This part carries a robot's head on its nodding axis. Somebody may lean on the crown with 150 N. 120 a year.

Datum: the nod axis along x, in the middle of the neck; z up. At each side a hub with a 12 mm boss has a flange, whose inner face is at x = ±82 and which wants three M3 screws on an 11.5 mm radius, evenly spaced, with one straight above the axis. The head's lower shell hangs on four M3 spacers at (±80, ±80), whose upper ends are at z = 33.7. The fixed yoke inside reaches x = ±76.2 and z = 30. Rubber sleeves 11 mm across stand on it, 36 mm below the axis, and reach x = ±83; they should stop the nod at 12 degrees each way. A balance spring's hook comes up at (-30, 42). Cables rise through the middle. The head should stay light, because the drive gives only 1 N m.

Two upright legs and a level top, reaching to four corners, make a bridge over the yoke. One 3 mm 5052 sheet with two bends does it and stays light.

The legs' outer faces lie at x = ±82 against the hub flanges, and their inner faces at 79 clear the yoke by 2.8 mm. Each has a 12.3 mm hole for the boss and three holes for clinch nuts. An arc slot 12.2 mm wide, 36 mm below the axis, lets the rubber sleeve travel 12 degrees before its end meets it, so the stops need no extra piece.

The top has an 84 x 64 mm opening for the cables, and 20 mm wide arms to the spacers. Under 150 N, each pair of corners puts 75 N x 55 mm = 4.1 N m on the two 18 mm strips beside the opening. That is 76 MPa, against about 190 at yield. The spring's hook goes round the web between two 3 mm holes.

CAD program (CadQuery, mm):

```python
"""Head cradle. Hangs on the hubs at its two sides; the head's lower shell hangs from its four arms.
The origin lies in the underside of the top, 33.7 above the nod axis; z is up."""

import math
import cadquery as cq

SIDES = (1, -1)


def corners(x, y):
    return [(i * x, j * y) for i in SIDES for j in SIDES]


def polar(radius, angles):
    return [(radius * math.cos(math.radians(a)), radius * math.sin(math.radians(a))) for a in angles]


PLAY = 0.3  # of a pilot or shaft in a laser-cut or printed hole
CLEAR = {3: 3.4, 4: 4.5, 6: 6.6}  # ISO 273 medium
CLINCH_HOLE = {3: 4.2, 4: 5.4, 6: 8.7}  # self-clinching nuts and standoffs
NOD_Z, HEAD_Z = 515, 522
NOD_STOP = 12
CHIN_Z = -36
CHIN_WALL = 2.7
SPACERS, SPACER_L = corners(80, 80), 60
SHAFT_SHOULDER_D = 12
CRADLE_X = 82
CRADLE_T = 3
CRADLE_LEG_W = 50
CRADLE_Z = HEAD_Z + CHIN_Z + CHIN_WALL + SPACER_L
PIN_SCREWS = polar(11.5, (90, 210, 330))
BUFFER_R = 36
BUFFER_D = 11
SPRING_AT = (-30, 42)
SPRING_HOLE = 3
SPRING_EYES = [(SPRING_AT[0], SPRING_AT[1] + side * SPRING_HOLE) for side in SIDES]  # each hook goes round the web between two holes


def arc_slot(plane, radius, middle, swing, width):
    """Draws a slot that lets a pin swing so many degrees each way from middle."""
    angles = (middle - swing, middle, middle + swing)
    outer, inner = polar(radius + width / 2, angles), polar(radius - width / 2, angles)
    return (
        plane.moveTo(*outer[0])
        .threePointArc(outer[1], outer[2])
        .tangentArcPoint(inner[2], relative=False)
        .threePointArc(inner[1], inner[0])
        .tangentArcPoint(outer[0], relative=False)
        .close()
    )


t, half = CRADLE_T, CRADLE_LEG_W / 2
x, axis = CRADLE_X - 2 * t, NOD_Z - CRADLE_Z
bottom = axis - BUFFER_R - BUFFER_D

# top strip and legs, bent with an inner radius of one thickness
cradle = (
    cq.Workplane("XZ")
    .moveTo(CRADLE_X, bottom)
    .lineTo(CRADLE_X, -t)
    .tangentArcPoint((x, t), relative=False)
    .lineTo(-x, t)
    .tangentArcPoint((-CRADLE_X, -t), relative=False)
    .lineTo(-CRADLE_X, bottom)
    .lineTo(-CRADLE_X + t, bottom)
    .lineTo(-CRADLE_X + t, -t)
    .tangentArcPoint((-x, 0), relative=False)
    .lineTo(x, 0)
    .tangentArcPoint((CRADLE_X - t, -t), relative=False)
    .lineTo(CRADLE_X - t, bottom)
    .close()
    .extrude(half, both=True)
    .edges("|X and <Z")
    .fillet(14)
)

# holes through both legs, about the nod axis
nod = cq.Workplane("YZ", origin=(0, 0, axis))
cradle = cradle.cut(
    nod.circle((SHAFT_SHOULDER_D + PLAY) / 2)
    .pushPoints(PIN_SCREWS)
    .circle(CLINCH_HOLE[3] / 2)
    .extrude(CRADLE_X + t, both=True)
)
nod = cq.Workplane("YZ", origin=(0, 0, axis))
cradle = cradle.cut(
    arc_slot(nod, BUFFER_R, 270, NOD_STOP - 1, BUFFER_D + 1.2).extrude(CRADLE_X + t, both=True)
)

# top with its four arms
cradle = cradle.union(cq.Workplane("XY").rect(120, 104).extrude(t))
for angle in (45, -45):
    cradle = cradle.union(
        cq.Workplane("XY").slot2D(2 * math.hypot(*SPACERS[0]) + 20, 20, angle).extrude(t)
    )
cradle = cradle.cut(cq.Workplane("XY").rect(84, 64).extrude(t).edges("|Z").fillet(8))
cradle = cradle.cut(
    cq.Workplane("XY")
    .pushPoints(SPACERS)
    .circle(CLEAR[3] / 2)
    .pushPoints(SPRING_EYES)
    .circle(SPRING_HOLE / 2)
    .extrude(t)
)

result = cradle
```
